The lower half of a water tank for a window cleaning robot. The origin is the axis of the shell's rounded end, on the shell's floor; y points outward.

- Water: about 38 ml of the 50 ml; the lid holds the rest. The level must show from outside.
- Lid: meets it 26.5 mm up. The lid's tongue is 1.5 mm long and starts 1.05 mm inside the common outline. The joint must be watertight.
- Shell: inside radius 64.8 mm at the floor, 66.5 mm at 14 mm up.
- A window's frame reaches in to radius 63.8 mm, from 2.8 to 14 mm up.
- Gear case: flat front at y = 31.5, with a bulge that stays within 39.8 mm of a vertical axis at y = 1.
- Filler from below at (0, 54.5), for an 8 mm plug.
- Two 2.2 mm screws from below at (±33, 43.5), reaching 5 mm in.
- 50,000 a year.

The space left between the shell and the gear case is a crescent, so the tank is one too. Its outer radius is 64 mm at the rim, and 1 degree of draft keeps it 0.2 mm off the window's frame. On the inner side it clears the gear case's bulge by 1 mm and its flat front by 0.5 mm.

Clear ABS shows the level and welds to a lid of the same plastic. The rim's inner half is cut back by 1.5 mm to take the lid's tongue. With 2 mm walls the inside averages 16.2 cm² over 24.5 mm, so it holds about 39 ml.

The filler is a collar with an 8 mm bore, 4.5 mm long, which gives a plug something to grip. It stands 2.5 mm above the inner floor, so a tank filled upside down keeps some air round it.

Both screw bosses are blind, with 1.5 mm of plastic over the hole, so that the screws can't cause a leak.

The part in CadQuery (millimetres):

```python
"""Tank. The origin here is the robot's middle, on the glass. The brief's origin lies at (0, -74, 19.5), and its y points to -y here."""

import math
import cadquery as cq

PAD_Y = 75
LOBE_Y = 74
BOTTOM_Z = 17
WALL = 2.5
DRAFT = 1
FLOOR_Z = BOTTOM_Z + WALL
SMALL_L = 6.5
SMALL_PILOT = 1.7
SMALL_BOSS_D = 5
TANK_R = 64
TANK_INNER_R = 40.8
TANK_Y = -106
TANK_SEAM_Z = 46
TANK_WALL = 2
TANK_CORNER_R = 3.5
TANK_TONGUE, TANK_SCREWS, TANK_SCREW_Z = 1.5, [(-33, -117.5), (33, -117.5)], 18
FILLER_Y = -128.5
FILLER_D = 8
FILLER_H = 4.5


def tan(degrees):
    return math.tan(math.radians(degrees))


def post(points, d, z0, z1, draft=0):
    """A round boss, hole or core pin from z0 to z1. It is d across at z1, and wider toward z0 by the draft."""
    high = z1 - z0
    return level(z0).pushPoints(points).circle(d / 2 + high * tan(draft)).extrude(high, taper=draft)


def level(z):
    return cq.Workplane("XY", origin=(0, 0, z))


def tank_plan(outer_r, inset):
    """A crescent between the shell and the gear case."""
    size = 4 * outer_r
    return (
        cq.Sketch()
        .push([(0, -LOBE_Y)])
        .circle(outer_r - inset)
        .reset()
        .push([(0, -PAD_Y)])
        .circle(TANK_INNER_R + inset, mode="s")
        .reset()
        .push([(0, TANK_Y - inset + size / 2)])
        .rect(size, size, mode="s")
        .reset()
        .vertices()
        .fillet(TANK_CORNER_R - inset / 2)
        .reset()
    )


def tank_form(inset, depth):
    return level(TANK_SEAM_Z).placeSketch(tank_plan(TANK_R, inset)).extrude(-depth, taper=DRAFT)


result = (
    tank_form(0, TANK_SEAM_Z - FLOOR_Z)
    .cut(tank_form(TANK_WALL, TANK_SEAM_Z - FLOOR_Z - TANK_WALL))
    .cut(tank_form(TANK_WALL / 2, TANK_TONGUE))
    .union(post([(0, FILLER_Y)], FILLER_D + 3, FLOOR_Z + TANK_WALL, FLOOR_Z + FILLER_H, DRAFT))
    .cut(post([(0, FILLER_Y)], FILLER_D, FLOOR_Z, FLOOR_Z + FILLER_H, DRAFT))
    .union(post(TANK_SCREWS, SMALL_BOSS_D, FLOOR_Z + TANK_WALL, TANK_SCREW_Z + SMALL_L + 2.2, DRAFT))
    .cut(post(TANK_SCREWS, SMALL_PILOT, FLOOR_Z, TANK_SCREW_Z + SMALL_L + 0.7))
)
```
